On each end of a servomotor's stator stack, one part must guide the coils' end turns and keep them 3 mm from the steel at 400 V and about 110 °C. Measured from the stack's face and axis, twelve teeth 6.4 mm wide run from a 48 mm bore, with winding room from 26.6 to 38 mm out, in slots lined with 0.25 mm film that stands 3 mm out of the stack; holes of 1.8 mm lie 39.8 mm out at 0 and 90 degrees either way, and a ring with an 82 mm bore surrounds it all. At one end the part also holds two 1.2 mm terminal pins a tooth, 3 mm deep, 25.3 mm out and 3 to each side, with wire wrapped 1.7 mm high on them, under an 81 mm board that must fit one way only; both ends should share one part, 1,200 a year.

Twelve bridges, walls and pin holes in one insulating piece call for moulding; PA6-GF30 V0 is stiff when warm and resists flame.

The bridges carry the turns 3.7 mm above the steel, more than the 3 asked, with 0.7 mm rounded edges for the wire. They are cored from below, which leaves walls of about 1.5 mm. The bridges are no wider than the teeth, so where the turns bend down into the slots, only the film, standing 3 mm out of the stack, keeps them 3 mm from the steel.

The inner walls are 6.9 mm high and hold the pins. The outer wall is 9.2 high, so a board resting on it clears the wire wraps by 0.6. A key on top, 3 mm wide and 1 high, clocks the board. It sits 2 mm to one side of a tooth's middle: the pins lie symmetrically about that tooth, so a key on the middle would let the board go on upside down too. The board's designer is asked to set its notch 2 mm off the middle, to the same side. On a board turned over, the notch then lies 4 mm from the key, which is 3 wide, and the board can't go down.

Three tapered pegs, 1.6 mm at the root, find the stack's holes. They lie symmetrically about one tooth, so the same part fits either end when turned over.

The outside is 81.4 mm, 0.3 clear of the ring all round. The mould parts at the face on the stack, and the walls have 1° of draft.

The model, in build123d:

```python
"""End insulator. Lies on the stack's face and guides the end turns; the rear one holds the terminal pins"""

import math
from build123d import *

SLOTS, STATOR_BORE = 12, 48
TOOTH_W, SHOE, SLOT_FLOOR, SLOT_R = 6.4, 26.6, 38, 0.5  # SHOE and SLOT_FLOOR lie along the tooth
SLOT_MOUTH_W = 2.6
HALF_PITCH = 180 / SLOTS
PEG_R = 39.8
PEG_D = 1.6
PEG_L = 2.5
INSULATOR_D, INSULATOR_BORE, INSULATOR_T = 81.4, 48.4, 1.5
BRIDGE_H, BRIDGE_R, ROOT_R, INNER_WALL_H, OUTER_WALL_H, DRAFT = 3.7, 0.7, 0.4, 6.9, 9.2, 1
KEY_R, KEY_V, KEY_L, KEY_W, KEY_H = 39.4, 2, 1.8, 3, 1  # on the outer wall, off the tooth's middle: the board fits one way only
PIN_D = 1.2
PIN_DEPTH = 3
PIN_U = 25.3
PIN_V = 3
NOTCH_CORNER_R = 0.5
UP = (Align.CENTER, Align.CENTER, Align.MIN)


def turned(point, angle):
    """A point of the XY plane, turned about the origin."""
    c, s = math.cos(math.radians(angle)), math.sin(math.radians(angle))
    return (point[0] * c - point[1] * s, point[0] * s + point[1] * c, *point[2:])


def circle_of(radius, count, start=0):
    return [turned((radius, 0), start + 360 * k / count) for k in range(count)]


def rounded(corners):
    """A face from corners (x, y) or (x, y, radius)."""
    face = Face(Wire.make_polygon([c[:2] for c in corners]))
    for radius in {c[2] for c in corners if len(c) > 2}:
        spots = [Vector(c[:2]) for c in corners if c[2:] == (radius,)]
        face = face.fillet_2d(radius, [v for v in face.vertices() if any((Vector(v) - s).length < 1e-6 for s in spots)])
    return face if face.normal_at().Z > 0 else -face


TEETH = [2 * HALF_PITCH * k for k in range(SLOTS)]
PEGS = circle_of(PEG_R, 4, -90)[:3]  # three of four: an insulator fits one way only
PINS = [turned((PIN_U, v), a) for a in TEETH for v in (-PIN_V, PIN_V)]


def slot_corners(inner):
    """A slot about the X axis: `inner` is the upper side's way from the mouth to the tooth's flank."""
    floor = turned((SLOT_FLOOR, -TOOTH_W / 2, SLOT_R), HALF_PITCH)
    upper = [(STATOR_BORE / 2 - 1, SLOT_MOUTH_W / 2), *inner, floor]
    return [(p[0], -p[1], *p[2:]) for p in upper] + [(SLOT_FLOOR / math.cos(math.radians(HALF_PITCH)), 0, SLOT_R)] + upper[::-1]


SHOE_CORNER = turned((SHOE, -TOOTH_W / 2, SLOT_R), HALF_PITCH)
WALL_MOUTH = (SHOE - SLOT_MOUTH_W / 2 * math.sin(math.radians(HALF_PITCH))) / math.cos(math.radians(HALF_PITCH))
PLASTIC_SLOT = slot_corners([(WALL_MOUTH, SLOT_MOUTH_W / 2), SHOE_CORNER])

slope = math.tan(math.radians(DRAFT))
with BuildPart() as part:
    with BuildSketch():
        Circle(INSULATOR_D / 2)
        Circle(INSULATOR_BORE / 2, mode=Mode.SUBTRACT)
        with PolarLocations(0, SLOTS, HALF_PITCH):
            add(rounded(PLASTIC_SLOT), mode=Mode.SUBTRACT)
    extrude(amount=INSULATOR_T)
    rise = OUTER_WALL_H - INSULATOR_T
    with Locations((0, 0, INSULATOR_T)):
        outer_wall = Cone(INSULATOR_D / 2, INSULATOR_D / 2 - rise * slope, rise, align=UP, mode=Mode.PRIVATE)
    with BuildSketch(Plane.XY.offset(INSULATOR_T)) as winding_room:
        RegularPolygon(SLOT_FLOOR, SLOTS, major_radius=False, rotation=HALF_PITCH)
    add(outer_wall - extrude(winding_room.sketch, rise, taper=-DRAFT, mode=Mode.PRIVATE))
    with BuildSketch(Plane.XY.offset(INSULATOR_T)) as shoe:
        mouth, corner = (turned((x, -SLOT_MOUTH_W / 2), HALF_PITCH) for x in (STATOR_BORE / 2 - 1, WALL_MOUTH))
        Polygon((mouth[0], -mouth[1]), (corner[0], -corner[1]), corner, mouth, align=None)
        Circle(INSULATOR_BORE / 2, mode=Mode.SUBTRACT)
    inner_wall = extrude(shoe.sketch, INNER_WALL_H - INSULATOR_T, taper=DRAFT, mode=Mode.PRIVATE)
    with BuildSketch(Plane.YZ.offset(SHOE - 1)) as crown:
        add(rounded([(-TOOTH_W / 2, 0), (TOOTH_W / 2, 0), (TOOTH_W / 2, BRIDGE_H, BRIDGE_R), (-TOOTH_W / 2, BRIDGE_H, BRIDGE_R)]))
    bridge = extrude(crown.sketch, SLOT_FLOOR - SHOE + 2, mode=Mode.PRIVATE)
    with PolarLocations(0, SLOTS):
        add([inner_wall, bridge])
    roots = part.edges().filter_by_position(Axis.Z, BRIDGE_H - 0.01, BRIDGE_H + 0.01).filter_by(lambda e: e.length < TOOTH_W)
    fillet(roots, ROOT_R)
    with BuildSketch() as cores:  # the bridges are cored from below
        with PolarLocations((SHOE + SLOT_FLOOR) / 2, SLOTS):
            SlotOverall(SLOT_FLOOR - SHOE, TOOTH_W - 2 * INSULATOR_T)
    extrude(cores.sketch, BRIDGE_H - INSULATOR_T, taper=DRAFT, mode=Mode.SUBTRACT)
    with BuildSketch(Plane.XY.offset(OUTER_WALL_H)) as key:
        with Locations((KEY_R, KEY_V)):
            RectangleRounded(KEY_L, KEY_W, NOTCH_CORNER_R)
    extrude(key.sketch, KEY_H, taper=DRAFT)
    with Locations(*[(*p, INNER_WALL_H - PIN_DEPTH) for p in PINS]):
        Cylinder(PIN_D / 2, PIN_DEPTH, align=UP, mode=Mode.SUBTRACT)
    with Locations(*[(*p, -PEG_L) for p in PEGS]):
        Cone(PEG_D / 2 - 0.15, PEG_D / 2, PEG_L, align=UP)

result = part.part
```
